Insulate one band on the end wall of a heated tank, round three sensor sockets. The wall is 1906 mm wide. Widths count from its middle, positive to the rear; heights from the tank's floor.

- Belts of tube bound the band, with faces at 615 and 995 mm.
- The sockets are 35 mm across and stand 32 mm out from the wall, at +905 mm and at heights of 680, 780 and 880 mm. They are welded on first.
- A partition stands only 115 mm from the wall, so the insulation has to be slid in along the wall from the front.
- The neighbouring long walls' insulation laps over this one's ends, flush with the wall's edges.
- Wall at 70 °C, hall at 20 °C; at most 80 W may be lost through the band. Damp air.
- Number needed: 12 a year.

Three sockets near the rear edge and a sheet that arrives from the front: that calls for notches, not holes. Each is open to the rear edge, so the sheet slides past the sockets in one movement.

A notch is 41 mm wide, 3 mm clear of the socket all round, and ends in a half circle about the socket's centre. The round end follows the socket and leaves no sharp corner from which foam could tear.

The material is closed-cell EPDM foam, 25 mm thick, cut from sheet and glued on. Over 1904 x 376 mm it passes 0.04 x 0.72 x 50 / 0.025 = 57 W. The sockets still stand 7 mm out of it, so the sensors' sealing faces stay free.

The sheet is 1 mm short of each edge of the wall and 2 mm short of each belt.

The model, in build123d:

```python
"""Right insulation C."""

from build123d import *

G_HALF = 20.96
G_TWO = 59.61
BELT = (100, 50, 3)
TANK_W = 1900
TANK_H = 1623
TANK_SHEET = 3
WALL_Y = TANK_W / 2 + TANK_SHEET
BELT_Z = (290, 590, 1020, TANK_H - TANK_SHEET - BELT[1] / 2)
SOCKET_Y = 905  # heaters and sensors lie along the rear wall, clear of the load
HEATER_Z = {1: (105, 205, 380, 480), -1: (105, 205, 380)}  # right and left wall
SENSOR_Z = {1: (680, 780, 880, 1480), -1: ()}  # limiter, level switch, Pt100, level probe
HEATER_SOCKET = (G_TWO, 75, 68, 34)  # thread, outside, spigot, length
SENSOR_SOCKET = (G_HALF, 35, 28, 32)
FOAM = 25
FOAM_PLAY = 2
BANDS = list(zip((0, *(z + BELT[1] / 2 for z in BELT_Z)), (z - BELT[1] / 2 for z in BELT_Z)))
CUT = Mode.SUBTRACT
FRONT = Plane.XZ  # x across, y up, normal toward the viewer


def about(size, middle=0):
    return middle - size / 2, middle + size / 2


def block(x, y, z, mode=Mode.ADD):
    """A box between two values on each axis."""
    with Locations(tuple(sum(span) / 2 for span in (x, y, z))):
        Box(*(abs(b - a) for a, b in (x, y, z)), mode=mode)


def slots(size, start, end, at, plane=Plane.XY, turn=0):
    with BuildSketch(plane.offset(start)) as outline:
        with Locations(*at):
            SlotOverall(*size, rotation=turn)
    extrude(outline.sketch, end - start, dir=plane.z_dir, mode=CUT)


band = 2
side = 1

low, high = BANDS[band]
with BuildPart() as part:
    block(about(2 * WALL_Y - FOAM_PLAY), (-FOAM, 0), (low + FOAM_PLAY, high - FOAM_PLAY))
    for socket, heights in ((HEATER_SOCKET, HEATER_Z), (SENSOR_SOCKET, SENSOR_Z)):
        wide, at = socket[1] + 3 * FOAM_PLAY, [(side * WALL_Y, z) for z in heights[side] if low < z < high]
        if at:
            slots((2 * (WALL_Y - SOCKET_Y) + wide, wide), 0, FOAM, at, FRONT)

result = part.part
```
